- Turns the circling of an eccentric into a straight 10 mm lift, and passes it to a slider behind through a spring.
- Datum: the crank axis, which runs front to back; x across, z up.
- Eccentric: 16 mm across, throw 5 mm, one turn in 5.2 s.
- Four posts guide the lift: 5.2 mm across, at x = ±18.8, z = 5.5 and 32.8.
- Depth: 3 mm between the slider and a fixed cover.
- Spring: coil of 7 mm outside diameter on the centre line, held at a length of 24 mm, from 14.1 to 38.1 mm above the eccentric's centre. It must act both up and down. 15.5 N fitted, 29 N at most.
- Greased once, for life.
- 200,000 a year.

Sliding on an eccentric and four posts with one greasing suits acetal, moulded as a flat plate 2.75 mm thick. That leaves 0.25 mm of the depth as play.

The eccentric runs in a level slot, 16.25 mm high and 26.8 mm long, so its sideways travel is free and only the lift gets through. The plate is 32 mm wide and has 0.2 mm to the posts on each side. Its top lies 41.6 mm above the slot's centre. At the bottom of the stroke it still stands 3.8 mm above the upper posts' centres.

The spring sits in a window of its own length, so either end can push. Below the slot is a bar 4.5 mm high. With 29 N in the middle of a 26.8 mm span it sees about 21 MPa. Two more windows save plastic, and a chamfer behind the slot helps it over the eccentric.

The part in CadQuery (millimetres):

```python
"""Crank follower. The eccentric lifts it between the guide posts.

The crank axis is at x = 0, z = 50 here, and the slider's front face at y = 16, with the front toward +y.
The part is drawn 1.9 above the bottom of its stroke.
"""

import math
import cadquery as cq

CRANK_Z = 50
THROW = 5
CRANK_TURN = 52
ECCENTRIC_D = 16
FOLLOWER_Y = (16.1, 18.85)
SLIDER_HALF = 16
SPRING_D = 7
SPRING_Z = (61, 85)
ECCENTRIC_AT = (THROW * math.sin(math.radians(CRANK_TURN)), CRANK_Z - THROW * math.cos(math.radians(CRANK_TURN)))
THICKNESS = FOLLOWER_Y[1] - FOLLOWER_Y[0]


def back_plane(z):
    return cq.Workplane("XZ", origin=(0, FOLLOWER_Y[0], z))


def eccentric_window(play):
    return (
        back_plane(ECCENTRIC_AT[1])
        .slot2D(2 * THROW + ECCENTRIC_D + 0.8, ECCENTRIC_D + play)
        .extrude(-THICKNESS)
    )


def spring_windows():
    """The spring's window, between two that save plastic."""
    length = SPRING_Z[1] - SPRING_Z[0]
    spring = cq.Sketch().rect(SPRING_D + 0.3, length).vertices().fillet(0.3)
    side = cq.Sketch().rect(6, length - 3).vertices().fillet(2.5)
    plane = back_plane(sum(SPRING_Z) / 2)
    x = (SLIDER_HALF + SPRING_D / 2) / 2
    window = plane.placeSketch(side).extrude(-THICKNESS)
    return (
        plane.placeSketch(spring)
        .extrude(-THICKNESS)
        .union(window.translate((-x, 0, 0)))
        .union(window.translate((x, 0, 0)))
    )


z0, z1 = ECCENTRIC_AT[1] - ECCENTRIC_D / 2 - 4.6, SPRING_Z[1] + 3.5
follower = (
    back_plane((z0 + z1) / 2)
    .rect(2 * SLIDER_HALF, z1 - z0)
    .extrude(-THICKNESS)
    .edges("|Y")
    .fillet(3)
    .cut(eccentric_window(0.25))
)

# the eccentric window's edges on the back face
follower = (
    follower.faces("<Y")
    .edges(
        cq.selectors.BoxSelector(
            (-SLIDER_HALF + 2, FOLLOWER_Y[0] - 1, z0 + 2),
            (SLIDER_HALF - 2, FOLLOWER_Y[0] + 1, SPRING_Z[0]),
        )
    )
    .chamfer(0.3)
)

result = follower.cut(spring_windows())
```
